Four of these crossbars span the 740 mm between the inner faces of a hoverbike's lower rails, which are 30 mm square and welded, and carry its equipment trays and seat; eight are needed a year. Measured from mid-span along the top, each holds a tray by M6 screws at ±201 mm, and the front two also carry 28 mm round seat pillars at ±308 mm, each with a peg 8.8 mm in diameter and 3 mm long, while two have a light sensor tray 170 mm wide under the middle. In a 9 g stop each pillar pushes forward with 1,880 N at 104 mm above the bar's top. The rider's centre of mass, taken as 250 mm above the pillars, also tips the seat: the front two bars lie 165 mm apart, and each pillar presses down on the foremost or pulls up on the other with about 5,700 N. The bar may then bend but must hold, and the frame gets no heat treatment after welding.

Twist calls for a closed section. Each pillar turns the bar with 1,880 N × 119 mm, taken to the tube's axis, or 224 N·m. A closed 30 × 30 × 3 mm tube carries that at 51 MPa of shear, where an open channel would simply wind up. Sideways bending over the last 62 mm adds 44 MPa. Together they come to about 99 MPa before the seat's tipping load. That load, 5,700 N over the same 62 mm, bends the bar up or down with another 133 MPa and brings the worst corner to about 198 MPa, far past the 110 MPa or so at which 6061 yields beside a weld. The bar will take a set at 9 g. Strained to its ultimate 165 MPa or so, the whole section carries about 430 N·m of bending beside the twist, against 372 N·m from both loads. That leaves little in hand, so the seat needs a pull test, with the pull at the height of the rider's centre of mass.

The tube is sawn to 740 mm and drilled with four 9 mm holes in the top wall. The inner two take M6 rivet nuts, since a 3 mm wall is thin for a thread. The outer two locate the pillars' pegs. Drilling every bar alike lets one piece serve all four places.

The part in FreeCAD (millimetres):

```python
"""Bearer. Between the lower rails; its holes take the rivet nuts of a tray and the pilots of two seat pillars"""

import FreeCAD as App
import Part
from FreeCAD import Vector

TUBE, TUBE_R = 30, 1
WALL = 3
HALF = TUBE / 2
RAIL_X = 385
INNER_X = RAIL_X - HALF
SPAN = 2 * INNER_X
FIX_X = 201
RIVET_NUT_D = 9
PILLAR_X = 308

BEARER_HOLES = [-PILLAR_X, -FIX_X, FIX_X, PILLAR_X]
length = SPAN
d = RIVET_NUT_D
places = BEARER_HOLES

# Square tube along the x axis, rounded on the outside only
outer = Part.makeBox(length, TUBE, TUBE, Vector(-length / 2, -HALF, -HALF))
outer = outer.makeFillet(TUBE_R, [e for e in outer.Edges if e.Length > length / 2])
bore = TUBE - 2 * WALL
inner = Part.makeBox(length + 2, bore, bore, Vector(-length / 2 - 1, -bore / 2, -bore / 2))
part = outer.cut(inner)

# Holes through the top wall
holes = [Part.makeCylinder(d / 2, TUBE, Vector(x, 0, 0)) for x in places]
part = part.cut(Part.makeCompound(holes))

result = part
Part.show(result)
```
